Gripping pad for the inner half of a robot finger that holds wet bottles and glasses. Sixty a year.

It goes on a flat metal face 21.4 mm wide, which runs from 11.6 to 38.4 mm along the finger, measured from the inner joint's axis. The outer joint's axis is at 50. The face lies 7.6 mm in front of the line through both axes, and the pad's surface must lie 11.5 mm in front of it, level with the fingertip's pad. That one starts 13 mm beyond the outer axis and folds toward ours by up to 90 degrees; the two must not touch.

Between metal and pad lies a tactile film, 14 x 26 x 0.4 mm, from 12 to 38 mm along the finger. Its leads come off both ends, and it must feel a touch of about 10 N.

Wet glass asks for a soft surface that grips, and the film needs even pressure, so the pad is silicone, pressed and cured directly over the film. It stands 3.9 mm high, of which 3.5 mm cover the film.

The length comes from the folded finger. If the pad stops 13 mm short of the outer axis, its end clears the fingertip's pad by 1.5 mm in each direction at 90 degrees. I keep the same 13 mm at the inner end, which makes it 24 mm long. The film is 26 mm, so 1 mm of it shows at each end for the leads.

The width is 20 mm, inside the metal face, with a 3 mm rim of silicone beside the film. The sides have 4 degrees of draft to leave the mould. Corners are rounded to 4 mm and the upper edge to 2.5 mm, so a glass rolls on to it without catching.

CAD program (OpenSCAD, mm):

```openscad
// Link pad. y runs along the finger from the inner joint's axis; z = 0 is the metal face, 7.6 mm in front of the line through both axes.

$fn = 96;

PHALANX_L = 50;
LINK_R = 7.6;
PAD_FACE = 11.5;
FILM_T = 0.4;
PAD_START = 13;
LINK_FILM = [-7, 7, 12, 38];
TAPER = 4;
eps = 0.01;

module rect(u0, u1, v0, v1, r) {
    translate([u0 + r, v0 + r])
        offset(r)
            square([u1 - u0 - 2 * r, v1 - v0 - 2 * r]);
}

// One corner of the skin: a drafted post with a rounded top edge.
module corner_post(r, height, edge) {
    z = height - edge;
    x = r - z * tan(TAPER) - edge / cos(TAPER);
    steps = 24;
    rotate_extrude()
        polygon([
            [0, 0],
            [r, 0],
            for (i = [0 : steps])
                let (a = TAPER + (90 - TAPER) * i / steps)
                    [x + edge * cos(a), z + edge * sin(a)],
            [0, height]
        ]);
}

// A skin with drafted sides and a rounded crown, moulded over its sensor film.
module pad(film, plan, r, height, edge) {
    difference() {
        hull()
            for (x = [plan[0] + r, plan[1] - r], y = [plan[2] + r, plan[3] - r])
                translate([x, y, 0])
                    corner_post(r, height, edge);
        translate([0, 0, -eps])
            linear_extrude(FILM_T + eps)
                rect(film[0], film[1], film[2], film[3], 1);
    }
}

pad(LINK_FILM, [-10, 10, PAD_START, PHALANX_L - PAD_START], 4, PAD_FACE - LINK_R, 2.5);
```
